- Turns both rear rollers of a pipe-rail robot together. Positions are from the axle's middle, right positive.
- Two housed ball bearings, 20 mm bore, centred at ±170. They slide on from the ends.
- Chain sprocket: 20 mm bore, 25 mm long, 6 × 6 × 22 key centred at -9. It also slides on from the left end. Its teeth are at 0, on a 61 mm pitch circle, and the chain pulls them forward and up at 45°.
- Roller hubs: 18 mm bore, from ±262 to ±316, 6 × 6 × 40 keys. Each is held by an M8 end screw, tightened to 6 N m, and washer.
- The pipes push up with 670 N at each ±275. One may also press a roller's flange outward with 335 N, 69 mm below the axle.
- Torque 13 N m, 28 at peak, at 100 rpm, both ways.
- Humid air; the hubs must come off again after years.
- 50 a year.

Each roller load acts 105 mm outside its bearing, so these loads alone bend the axle with 70 N m all the way between the bearings. The weakest place is the sprocket's keyway, where about 640 mm³ of section is left. That gives 110 MPa, or about 130 with a flange pressing. The chain adds a pull of 430 N in the middle, 920 at peak. Its upward part works against the rollers' bending, so at 13 N m the sum stays under 70 N m. At peak, driving backward, with the pipes' thrust on the 120 mm rollers, it is 81 N m, or 85 with a flange pressing: again about 130 MPa. All this turns over at every revolution, so I take C45 rather than mild steel.

Ground 20 mm bar needs no turning in the middle. Sprocket and bearings slide along it to their places. Only the ends are turned, to 17.98 mm, and the step at ±262 is the shoulder that each hub is clamped against. Between the chamfers that step bears on a ring only 0.4 mm wide, about 21 mm². The screw's 6 N m clamps with about 3.8 kN, or 180 MPa there; 20 N m would bring about 600 MPa and crush it. The axle ends 0.5 mm inside the hub's face, so the washer presses on the hub and not on the shaft.

Three keyways, 3.5 mm deep, are milled in line. The ends are tapped M8, 16 mm deep. Zinc keeps off rust, with the fits masked. Those are bare steel, so they get anti-seize paste at assembly; without it the hubs would rust fast to the axle.

CAD program (OpenSCAD, mm):

```openscad
// Drive axle, about its middle; z runs along it, to the brief's right. From ground bar 20 f7, which the sprocket and the housed bearings slide along.

$fn = 96;

SIDES = [-1, 1];
PITCH = 1.25;  // M8, ISO metric coarse
CORE = 6.8;
KEY = 6;
KEY_SEAT = 3.5;
AXLE_D = 20;
SEAT_D = 18;
HUB_X = 262;
HUB_L = 54;
HUB_KEY_L = 40;
SLIP = 0.02;  // comes off every shaft that a hub or bearing slides on; these faces are masked in plating
TOOTH_W = 7;
SPROCKET_L = 25;
SPROCKET_KEY_L = 22;

DRIVE_HALF = HUB_X + HUB_L - 0.5;
END_TAP = 16;
HUB_KEY_Z = HUB_X + HUB_L / 2;
SPROCKET_KEY_Z = (TOOTH_W - SPROCKET_L) / 2;
JOURNAL_D = AXLE_D - SLIP;
END_CHAMFER = 1;
SHOULDER_CHAMFER = 0.3;
eps = 0.01;

// Hole down from z = 0.
module drill(d, depth) {
    translate([0, 0, -depth])
        cylinder(d = d, h = depth + eps);
}

// Blind tapped hole: the core goes three pitches deeper.
module tap(d, depth) {
    drill(d, depth);
    drill(CORE, depth + 3 * PITCH);
}

module axle(half, end_d, shoulder, middle_d) {
    end_r = end_d / 2;
    middle_r = middle_d / 2;
    difference() {
        rotate_extrude()
            polygon([
                [0, -half],
                [end_r - END_CHAMFER, -half],
                [end_r, -half + END_CHAMFER],
                [end_r, -shoulder],
                [middle_r - SHOULDER_CHAMFER, -shoulder],
                [middle_r, -shoulder + SHOULDER_CHAMFER],
                [middle_r, shoulder - SHOULDER_CHAMFER],
                [middle_r - SHOULDER_CHAMFER, shoulder],
                [end_r, shoulder],
                [end_r, half - END_CHAMFER],
                [end_r - END_CHAMFER, half],
                [0, half]
            ]);
        for (s = SIDES)
            rotate([s < 0 ? 180 : 0, 0, 0])
                translate([0, 0, half])
                    tap(8, END_TAP);
    }
}

// Round-ended key seat in the +x side of a shaft of diameter d, centred at z.
module key_seat(z, d, length) {
    translate([d / 2 - KEY_SEAT, 0, z])
        hull()
            for (s = SIDES)
                translate([0, 0, s * (length - KEY) / 2])
                    rotate([0, 90, 0])
                        cylinder(d = KEY, h = KEY);
}

difference() {
    axle(DRIVE_HALF, SEAT_D - SLIP, HUB_X, JOURNAL_D);
    key_seat(-HUB_KEY_Z, SEAT_D, HUB_KEY_L);
    key_seat(SPROCKET_KEY_Z, AXLE_D, SPROCKET_KEY_L);
    key_seat(HUB_KEY_Z, SEAT_D, HUB_KEY_L);
}
```
